- Backbone of a lunar rover: houses electronics, carries a payload of 2 kg, 100 mm deep, beneath. 4 a year.
- Datum: centre of underside; x forward, y left, z up; mm.
- Lid: 326 × 158, at z 26; M2 at (±30, ±90, ±136; ±76.1), (±160.1; ±30).
- Below: payload M3 (±30, ±86; ±18); leg pilots Ø5 (±140, ±156; ±70); brace lugs M3 (±8.5; ±70), (±138; ±8.5); socket 6.4 × 10.2 at (−111; 0), jackposts y ±7.2.
- Lander posts: M2.5 (±152.5; ±52), from above; bonding wires of the legs: M2.5 at the same four places, from below.
- Sides: hinges M2.5 x ±86.5, ±94.5, z 14.6; outriggers M3 x ±150.5, z 22; right rest x −19, −11, left damper x −30, −22, z 14.6; right stop buffer for the radiator, 16 wide, 8 high, 5 thick, at x −15, z 20 to 28, sunk 4 mm.
- Ends: cameras M2.5 y ±10, z 7.
- Inside: cells Ø18.4, y ±62, z 14.8, clips M2.5 (±45.8, ±111.4; ±47.5); board M2.5 (±26, ±74, ±131; ±36), one of them also its ground; release actuator 16 × 27 at (0; −47), screws (±5.5; −37.5, −56.5).
- Leads: Ø7 (±151.5; 0), both sides (x 7, z 18); slots 21 × 9 (±151.5; ±22).
- Launch: 12 g.

Threads enter this box from all six sides, which thin folded sheet could not hold, so I mill it from one block of 6061-T6 and anodise it. The underside is masked round the four bonding threads, as the wires' rings must touch bare metal. So are the top and thread of one board boss, where the board's ground meets the box.

Floor and plain walls are 2 mm. The long walls thicken inward to 5.2 mm behind hinges, outriggers, rest and damper, and the end walls to 5.5 mm behind the cameras. The outside stays flat, apart from one notch in the top of the right wall, which leaves 1.2 mm behind it. A pillar rises near each corner for a lander post, so its pull goes straight into the floor and end wall. Pocket corners have a 4.5 mm radius, which an 8 mm cutter can follow to the 24 mm depth.

Payload screws get bosses 8 mm across and 2.5 mm high, for 4.5 mm of thread. At 12 g sideways the payload pulls with 235 N, 50 mm below, so one row of four screws holds 235 × 50 / 36 = 326 N, or 82 N each. The board stands on 4 mm bosses, clear of the floor. The actuator sits on a raised pad, with its screws countersunk from below so that they clear the payload.

The model, in CadQuery:

```python
"""Tray."""

import cadquery as cq

CORNERS = {"front left": (1, 1), "front right": (1, -1), "rear right": (-1, -1), "rear left": (-1, 1)}
LEG_IN = 66
LEG_T = 8
LEG_X0 = 134
LEG_SCREWS_X = (140, 156)
LEG_Y = LEG_IN + LEG_T / 2
BRACE_LUG = (40, 8, 13)
LUG_SCREW = 8.5
LEG_BUSH_D = 5
BOND_THREAD = 6.5
DECK_L, DECK_W, DECK_Z, DECK_CORNER, LID_T, TRAY_H, FLOOR_T = 326, 158, 217, 2, 2, 26, 2
TRAY_Z, SIDE_Y, END_X = DECK_Z - LID_T - TRAY_H, DECK_W / 2, DECK_L / 2
POCKET_R = 4.5
TRAY_POCKET = [(23, 77), (26.2, 73.8), (33.8, 73.8), (37, 77), (78, 77), (81.2, 73.8), (98.8, 73.8), (102, 77), (126, 77), (129.2, 73.8),
               (161, 73.8), (161, 59), (146.5, 59), (146.5, 45), (157.5, 45)]  # one quarter
LID_SCREWS = [(30, 76.1), (90, 76.1), (136, 76.1), (160.1, 30)]
POST_AT = (152.5, 52)
POST_SCREW = 2.5  # its head passes down the threaded bore of the lander post
OUTRIGGER_AT = (150.5, 211)
BOARD_BOSS_H = 4
BOARD_SCREWS = [(26, 36), (74, 36), (131, 36)]
LOW_BOSS_D, LOW_BOSS_H, PAYLOAD_SCREWS, PAYLOAD_SOCKET_AT = 8, 2.5, [(30, 18), (86, 18)], (-111, 0)
MICRO_D_SHELL = (6.4, 10.2, 5)
MICRO_D_CORNER = 2
JACKPOST_SPAN = 14.35
CELL_L = 65
CELL_Y = 62
CELL_START = 13
TAB_T = 0.3
CELL_XS = [CELL_START + TAB_T + CELL_L / 2 + k * (CELL_L + 2 * TAB_T) for k in range(2)]
CLIP_FOOT = 14.5
GROMMET_HOLE, FLOOR_GROMMET_X, MOTOR_LEAD_Y, WALL_GROMMET = 7, 151.5, 22, (7, 207)
LEAD_SLOT = (21, 9)
BRACKET_SCREW = (10, 9)
BRACKET_Z = TRAY_Z - 2
BLOCK_X = 90.5
BLOCK_SCREW = (4, 13.4)
DAMPER_X = -26
STOP_X = -15
STOP_W = 16
BUFFER_H = 8
BUFFER_SINK = 4
PULLER_Y = -60.5
PULLER = (16, 27, 13)
PULLER_HOLES = (5.5, 9.5)
PULLER_AT = (0, PULLER_Y + PULLER[1] / 2)
PITCH = {2: 0.4, 2.5: 0.45, 3: 0.5, 4: 0.7}
CLEAR = {2: 2.4, 2.5: 2.9, 3: 3.4, 4: 4.5}
HEADS = {"ISO10642": {2: (4.48, 1.24, 1.3), 2.5: (5.6, 1.55, 1.5), 3: (6.72, 1.86, 2)}}
ON_BASE = (True, True, False)


def quartered(points):
    """Each point and its three mirror images."""
    return [(sx * x, sy * y) for x, y in points for sx, sy in CORNERS.values()]


def whole(quarter):
    """A closed outline from its first quarter, given clockwise."""
    half = quarter + [(x, -y) for x, y in reversed(quarter)]
    return half + [(-x, -y) for x, y in half]


def tapped(body, face, points, d, depth):
    """Blind threads; the core hole goes three pitches further."""
    mouths = body.faces(face).workplane(origin=(0, 0, 0)).pushPoints(points)
    return mouths.cboreHole(d - PITCH[d], d, depth, depth + 3 * PITCH[d])


CLIP_SCREWS = quartered([(x, CELL_Y - CLIP_FOOT) for x in CELL_XS])
LEG_SCREWS = quartered([(x, LEG_Y) for x in LEG_SCREWS_X])
END_LUG_X = LEG_X0 + BRACE_LUG[1] / 2
LUG_SCREWS = quartered([(LUG_SCREW, LEG_Y), (END_LUG_X, LUG_SCREW)])
FLOOR_GROMMETS, LEAD_SLOTS = [(FLOOR_GROMMET_X, 0), (-FLOOR_GROMMET_X, 0)], quartered([(FLOOR_GROMMET_X, MOTOR_LEAD_Y)])
JACKPOSTS = [(PAYLOAD_SOCKET_AT[0], PAYLOAD_SOCKET_AT[1] + s * JACKPOST_SPAN / 2) for s in (-1, 1)]
BUFFER_BOSS = 22  # the nearest lid screws' bosses run on behind buffer and damper

tray = cq.Workplane("XY").box(DECK_L, DECK_W, TRAY_H, centered=ON_BASE).edges("|Z").fillet(DECK_CORNER)

floor = cq.Workplane("XY", origin=(0, 0, FLOOR_T))
pocket = [(x + BUFFER_BOSS * ((-x, abs(y)) in TRAY_POCKET[:2]), y) for x, y in whole(TRAY_POCKET)]
tray = tray.cut(floor.polyline(pocket).close().extrude(TRAY_H).edges("|Z").fillet(POCKET_R))

buffer_notch = (
    cq.Workplane("XY")
    .box(STOP_W + 5, 2 * BUFFER_SINK, BUFFER_H - LID_T, centered=ON_BASE)
    .edges("|Z")
    .fillet(2.2)
    .translate((STOP_X, -SIDE_Y, TRAY_H + LID_T - BUFFER_H))
)
tray = tray.cut(buffer_notch)

# bosses on the floor
tray = (
    tray.union(floor.pushPoints(quartered(BOARD_SCREWS)).circle(7 / 2).extrude(BOARD_BOSS_H))
    .union(floor.pushPoints(CLIP_SCREWS + quartered(PAYLOAD_SCREWS)).circle(LOW_BOSS_D / 2).extrude(LOW_BOSS_H))
    .union(floor.pushPoints([PULLER_AT]).rect(*PULLER[:2]).extrude(LOW_BOSS_H))
)

# holes through the floor
tray = (
    tray.faces("<Z")
    .workplane(origin=(*PULLER_AT, 0))
    .rarray(2 * PULLER_HOLES[0], 2 * PULLER_HOLES[1], 2, 2)
    .cskHole(CLEAR[2.5], HEADS["ISO10642"][2.5][0], 90)
)
tray = (
    tray.faces(">Z")
    .workplane(origin=(0, 0, 0))
    .pushPoints(quartered(BOARD_SCREWS) + CLIP_SCREWS)
    .circle(2.5 / 2)
    .pushPoints(quartered(PAYLOAD_SCREWS))
    .circle(3 / 2)  # the payload face: eight M3
    .pushPoints(LUG_SCREWS)
    .circle(CLEAR[3] / 2)
    .pushPoints(LEG_SCREWS)
    .circle(LEG_BUSH_D / 2)  # 5 H7
    .pushPoints(FLOOR_GROMMETS)
    .circle(GROMMET_HOLE / 2)
    .pushPoints(LEAD_SLOTS)
    .slot2D(*LEAD_SLOT, 90)
    .pushPoints(JACKPOSTS)
    .circle(CLEAR[2] / 2)
    .cutThruAll()
)
payload_socket = (
    cq.Workplane("XY")
    .box(MICRO_D_SHELL[0] + 0.4, MICRO_D_SHELL[1] + 0.4, FLOOR_T, centered=ON_BASE)
    .edges("|Z")
    .fillet(MICRO_D_CORNER + 0.2)
    .translate((*PAYLOAD_SOCKET_AT, 0))
)
tray = tray.cut(payload_socket)

# holes through the walls
for s, middle in ((-1, STOP_X), (1, DAMPER_X)):
    blocks = [(x + k * BLOCK_SCREW[0], DECK_Z - BLOCK_SCREW[1] - TRAY_Z) for x in (-BLOCK_X, middle, BLOCK_X) for k in (-1, 1)]
    side_holes = (
        cq.Workplane("XZ", origin=(0, s * SIDE_Y, 0))
        .pushPoints(blocks)
        .circle(2.5 / 2)
        .pushPoints([(sx * OUTRIGGER_AT[0], OUTRIGGER_AT[1] - TRAY_Z) for sx in (-1, 1)])
        .circle(3 / 2)
        .pushPoints([(WALL_GROMMET[0], WALL_GROMMET[1] - TRAY_Z)])
        .circle(GROMMET_HOLE / 2)
        .extrude(s * 6)
    )
    end_holes = (
        cq.Workplane("YZ", origin=(s * END_X, 0, 0))
        .pushPoints([(k * BRACKET_SCREW[0], BRACKET_Z + BRACKET_SCREW[1] - TRAY_Z) for k in (-1, 1)])
        .circle(2.5 / 2)
        .extrude(-s * 6)
    )
    tray = tray.cut(side_holes).cut(end_holes)

tray = tapped(tray, ">Z", quartered(LID_SCREWS), 2, 5)
tray = tapped(tray, ">Z", quartered([POST_AT]), POST_SCREW, 8)
tray = tapped(tray, "<Z", quartered([POST_AT]), 2.5, BOND_THREAD)  # for the legs' bonding wires

result = tray
```
